At the end of its upward stroke, an air cylinder's piston needs a soft stop.
- Place: round a 10 mm rod, on a flat washer 27 mm in diameter. It must stay there by itself as the piston moves.
- It meets a flat end cap whose central hole is 11.1 mm wide at the mouth.
- The space between washer and cap must be 1.0 mm when the stop acts. Metal parts meet 0.17 mm later.
- Load: up to 513 N, ten times a minute.
- Greased cylinder, dry air, -20 to 60 °C.
- 300 a year.

Nitrile stands the grease and the temperature range, and a flat ring can be cut straight from 1 mm sheet, so the sheet's thickness sets the stop. Ordinary 1 mm sheet can be 0.2 mm thin, and metal would then meet before the rubber does: cut the rings only from sheet that measures 1.00 to 1.05 mm.

The bore is 9.5 mm. Stretched by 0.5 mm over the rod, the ring grips it and needs no groove or glue.

The outside is 18 mm. Between that and the mouth of the cap's hole, 158 mm² of rubber takes the load: 513 / 158 = 3.25 MPa. A thin, wide ring is stiff at that pressure, but whether it squashes by less than the 0.17 mm available is to be tested.

The part in OpenSCAD (millimetres):

```openscad
// Bumper.

$fn = 96;

eps = 0.01;

bumper_d = 18;
bumper_bore = 9.5;
bumper_t = 1;  // meets the end cap at the top of the stroke

difference() {
    cylinder(d = bumper_d, h = bumper_t);
    translate([0, 0, -eps])
        cylinder(d = bumper_bore, h = bumper_t + 2 * eps);
}
```
